In the pedestal of a robot arm, this piece carries the reducer of the upright base axis, and the motor beside it. Heights are from the pedestal's ledge, angles about the axis.

1. Pedestal: bored 128 mm H7 down to the ledge, which is open inside 102 mm. It has six M5 threads on a 116 mm circle, the first at 30°.
2. Reducer: its 72 mm body hangs down through the piece. Its 85 mm flange lies on top, with eighteen M3 screws on a 79 mm circle, the first at 0°, reaching 8 mm below the flange.
3. Motor: hangs from four posts with M4 studs 7 mm long, at 45 mm radius and 80°, 132°, 228° and 280°.
4. An M4 earth screw enters from below at 44 mm radius, 30°.
5. Above, a turning skirt of 92 to 116 mm diameter passes at 14.5 mm.

Loads: 80 N m of twist and 120 N m of tilt. 300 a year.

The skirt above sets the thickness. An M5 cap head is 5 mm high, so an 8.5 mm ring leaves 1 mm under the turning skirt. The same 8.5 mm holds the reducer screws' full 8 mm of thread without letting them stick out below.

It is a flat ring, turned from 6061-T6 tube and then drilled. The outside is 127.88 mm, which drops into the 128 mm bore and still centres the drive. The bore is 72 mm, the reducer body's size. Chamfers of 0.4 mm lead both in.

All threads go right through, so they can be tapped in one setting whichever side their screw comes from.

Tilt loads the worst of the six M5 screws with 2 x 120 / (6 x 0.058) = 690 N, and the worst M3 with 2 x 120 / (18 x 0.0395) = 340 N. Both are small beside the screws' preload.

CAD program (build123d, mm):

```python
"""J1 deck: the ring that carries the base axis's reducer. z = 0 is the underside of the pedestal's foot; the ledge is at z = 163."""

import math
from dataclasses import dataclass, replace
from functools import cache
from itertools import count
from build123d import *

Z = Vector(0, 0, 1)
CUT = Mode.SUBTRACT
PITCH = {1.6: 0.35, 2: 0.4, 2.5: 0.45, 3: 0.5, 4: 0.7, 5: 0.8, 8: 1.25, 16: 1.5, 20: 1.5, 25: 1.5}
CLEARANCE = {1.6: 1.8, 2: 2.4, 2.5: 2.9, 3: 3.4, 4: 4.5, 5: 5.5, 8: 9}
CAP_HEAD = {1.6: (3, 1.5), 2: (3.8, 1.5), 2.5: (4.5, 2), 3: (5.5, 2.5), 4: (7, 3), 5: (8.5, 4), 8: (13, 6)}   # across, key
BUTTON_HEAD = {2.5: (4.7, 1.4), 3: (5.7, 1.65), 4: (7.6, 2.2)}                                              # across, high
COUNTERBORE = {2: 4.3, 2.5: 5, 3: 6, 4: 8, 5: 9.5, 8: 14}
SUNK_HEAD = 2.24                       # ISO 10642: head over thread
LEAD = 0.4                             # lead-in chamfer of bores and spigots
SLIP = 0.04                            # play of pilots and bonded seats, off the shaft or onto the bore
LIGHT_PRESS = 0.02
DOWEL = (3, 8)
DECK_D = 128
DECK_Z = 163
DECK_T = 8.5
DECK_BOLTS = 116
J1_POST_R = 45
J1_POST_ANGLES = (80, 132, 228, 280)


def polar(r, angle):
    return r * math.cos(math.radians(angle)), r * math.sin(math.radians(angle))


def ring(circle, count, z=0, start=0):
    """Points evenly spaced on a circle about z."""
    return [Vector(*polar(circle / 2, start + 360 * k / count), z) for k in range(count)]


def point(frame, *p):
    return (frame * Pos(*p)).position


def way(frame, direction):
    return point(frame, direction) - frame.position


def facing(at, direction, x=None):
    return Plane(at, x_dir=x, z_dir=direction).location


def turn(outline, at=Location(), mode=Mode.ADD, lead=0.0, blend=0.0):
    """Revolves corners (diameter, z) about z; lead chamfers the square outside corners, blend rounds all."""
    line = [Vector(d / 2, z) for d, z in outline]
    sense = sum(a.cross(b).Z for a, b in zip(line, line[1:] + line[:1]))
    points = []
    for a, p, b in zip(line[-1:] + line, line, line[1:] + line[:1]):
        u, v = a - p, b - p
        square = lead and p.X > 0 and abs(u.dot(v)) < 1e-9 and v.cross(u).Z * sense > 0 and min(u.length, v.length) > 2.6 * lead
        points += [p + u.normalized() * lead, p + v.normalized() * lead] if square else [p]
    with BuildSketch(Plane.XZ) as half:
        Polygon(*points, align=None)
        if blend:
            fillet([v for v in half.vertices() if v.X > 0], blend)
    revolve(at * half.sketch, Axis(at.position, way(at, Z)), mode=mode)


def tube(d, bore, z0, z1, at=Location(), mode=Mode.ADD, lead=0.0):
    turn([(bore, z0), (d, z0), (d, z1), (bore, z1)], at, mode, lead)


@dataclass(frozen=True)
class Holes:
    """Like holes: their mouths, and the way out of them. kind: drill, spot (flat floor), tap, ream, seat (bored H7) or mill."""
    d: float
    depth: float
    at: list
    out: Vector
    kind: str = "drill"
    through: bool = True
    head: tuple = ()       # counterbore: diameter, depth
    sink: float = 0        # countersink, or lead-in: diameter

    def placed(self, frame):
        return replace(self, at=[point(frame, p) for p in self.at], out=way(frame, self.out))

    @property
    def core(self):
        return round(self.d - PITCH[self.d], 1) if self.kind == "tap" else self.d

    @property
    def drilled(self):
        return self.depth + (2 * PITCH[self.d] if self.kind == "tap" and not self.through else 0)

    def threads(self):
        return [{"male": False, "d": self.d, "pitch": PITCH[self.d], "from": list(p), "to": list(p - self.out * self.depth)} for p in self.at]


def drill(*groups):
    cutters = []
    for h in groups:
        top = -h.head[1] if h.head else 0
        mouth = [(h.head[0], 0), (h.head[0], top)] if h.head else []
        mouth += [(h.sink, top), (h.d, top - (h.sink - h.d) / 2)] if h.sink else [(h.d, top)]
        floor = [(h.d, -h.depth)] + ([(h.core, -h.depth), (h.core, -h.drilled)] if h.drilled > h.depth else [])
        section = Face(Wire.make_polygon([(d / 2, 0, z) for d, z in [(0, 0), *mouth, *floor, (0, -h.drilled)]]))
        cutters += [facing(p, h.out) * Solid.revolve(section, 360, Axis.Z) for p in h.at]
    add(cutters, mode=CUT)


@dataclass(frozen=True)
class Screws:
    """Like screws: where their heads bear, and the thickness that they clamp."""
    m: float
    length: float
    grip: float
    at: list
    out: Vector
    norm: str = "ISO4762"

    def placed(self, frame):
        return replace(self, at=[point(frame, p) for p in self.at], out=way(frame, self.out))

    def clear(self, sunk=0, wide=0, skip=0):
        """The holes in what is clamped: counterbored by sunk, or starting skip under the head."""
        head = (wide or COUNTERBORE[self.m], sunk) if sunk else ()
        sink = SUNK_HEAD * self.m if self.norm == "ISO10642" else 0
        return Holes(CLEARANCE[self.m], self.grip + sunk - skip, [p + self.out * (sunk - skip) for p in self.at], self.out, head=head, sink=sink)

    def tapped(self, through=0):
        depth = through or round(self.length - self.grip + 1.5 * PITCH[self.m] + 0.15, 1)
        return Holes(self.m, depth, [p - self.out * self.grip for p in self.at], self.out, "tap", bool(through))

    def fitted(self, *frames):
        return [frame * facing(p, self.out) * make_screw(self.norm, self.m, self.length) for frame in frames for p in self.at]

    @property
    def bought(self):
        return f"{self.norm} M{self.m}x{self.length}"


@cache
def make_screw(norm, m, length):
    shank = [(0, -length), (0.78 * m, -length), (m, 0.11 * m - length)]
    head, key = CAP_HEAD[m]
    with BuildPart() as p:
        if norm == "ISO4762":
            top = m
            turn([*shank, (m, 0), (head, 0), (head, 0.9 * m), (0.91 * head, m), (0, m)])
        elif norm == "ISO7380":
            (head, top), key = BUTTON_HEAD[m], 0.62 * m
            turn([*shank, (m, 0), (head, 0), (head, 0.15 * top), (0.8 * head, 0.68 * top), (0.45 * head, top), (0, top)])
        elif norm == "ISO10642":
            top, key = 0, 0.62 * m
            turn([*shank, (m, (1 - SUNK_HEAD) * m / 2), (SUNK_HEAD * m, 0), (0, 0)])
        else:
            top, key = 0, 0.5 * m
            turn([*shank, (m, 0), (0, 0)])
        with BuildSketch(Plane.XY.offset(top)):
            RegularPolygon(key / 2, 6, major_radius=False)
        extrude(amount=-0.45 * m, mode=CUT)
    return p.part


def dowel_seats(d, depth, at, out, through=False):
    return Holes(d - LIGHT_PRESS, depth, [Vector(p) for p in at], out, "ream", through)


@dataclass(frozen=True)
class Reducer:
    """A flat housed unit with its crossed roller bearing and seals. z = 0 is the output face; the body lies below."""
    size: int
    ratio: int
    length: float
    body: float
    flange: tuple          # diameter, from the output face, thickness
    bolts: tuple           # circle, count, thread, length
    output: tuple          # diameter, how far it stands out, pilot bore
    drive: tuple           # circle, angles, thread
    hub: tuple             # diameter, bore, how far it stands out, spigot
    hub_bolts: tuple       # circle, count, thread
    grams: int
    dowel_angle: float = 0
    bearings: tuple = ()   # of a belt-driven unit's input shaft: the front one, the rear one
    front_at: float = 0    # the front one's face
    tail: float = 0        # how far the housing runs on behind the gear
    seam: float = 0        # of the seal's cover, where the unit is in sight

    def flange_screws(self, from_back=False, sunk=0):
        (circle, count, m, length), (_, at, t) = self.bolts, self.flange
        return Screws(m, length, t - sunk, ring(circle, count, -at - t if from_back else -at - sunk), -Z if from_back else Z)

    def output_screws(self, length, grip):
        circle, angles, m = self.drive
        return Screws(m, length, grip, [Vector(*polar(circle / 2, a), grip) for a in angles], Z)

    def hub_screws(self, length, grip):
        circle, count, m = self.hub_bolts
        return Screws(m, length, grip, ring(circle, count, -self.hub_face - grip, 45), -Z)

    @property
    def hub_face(self):
        return self.length + self.hub[2]

    @property
    def gear(self):
        return self.length - self.tail

    @property
    def race(self):
        return max(0.36 * self.gear, 6.5)

    @property
    def dowel(self):
        return Vector(*polar(self.drive[0] / 2, self.dowel_angle))

    def dowel_seat(self, frame, through=0):
        """In the link that the output carries. The dowel is pressed into the bare link and slips into the output, so no press force passes through the unit's bearings."""
        return dowel_seats(DOWEL[0], through or DOWEL[1] / 2, [self.dowel], -Z, bool(through)).placed(frame)

    @property
    def bought(self):
        return f"strain wave reducer size {self.size}, {self.ratio}:1, flat unit with crossed roller bearing" + " and input shaft in two ball bearings" * bool(self.bearings)


EIGHT = tuple(22.5 + 45 * k for k in range(8))
J2_REDUCER = Reducer(25, 160, 37, 72, (85, 8, 8), (79, 18, 3, 16), (56, 3, 26), (42, EIGHT, 5), (24, 10, -1.7, 0), (), 940)
J1_REDUCER = replace(J2_REDUCER, ratio=80, length=42, hub=(40, 24, 1, 26), hub_bolts=(34, 4, 3), grams=1020, bearings=((30, 37, 4), (40, 50, 6)), front_at=-14.5, tail=5)
J1_OUT = DECK_Z + DECK_T + sum(J1_REDUCER.flange[1:])
J1_AT = Pos(0, 0, J1_OUT)
DECK_SCREWS = Screws(5, 16, DECK_T, ring(DECK_BOLTS, 6, DECK_Z + DECK_T, 30), Z)
J1_FLANGE_SCREWS = J1_REDUCER.flange_screws()
J1_POSTS = [Vector(*polar(J1_POST_R, a), DECK_Z) for a in J1_POST_ANGLES]
DECK_EARTH = Screws(4, 5, 1, [Vector(*polar(44, 30), DECK_Z - 1)], -Z)
DECK_HOLES = {"Deck screws": DECK_SCREWS.clear(),
              "Reducer threads": J1_FLANGE_SCREWS.placed(J1_AT).tapped(DECK_T),
              "Post and earth threads": Holes(4, DECK_T, [Vector(p.X, p.Y, DECK_Z + DECK_T) for p in J1_POSTS + DECK_EARTH.at], Z, "tap")}

with BuildPart() as p:
    tube(DECK_D - 3 * SLIP, J1_REDUCER.body, DECK_Z, DECK_Z + DECK_T, lead=LEAD)
    drill(*DECK_HOLES.values())

result = p.part
```
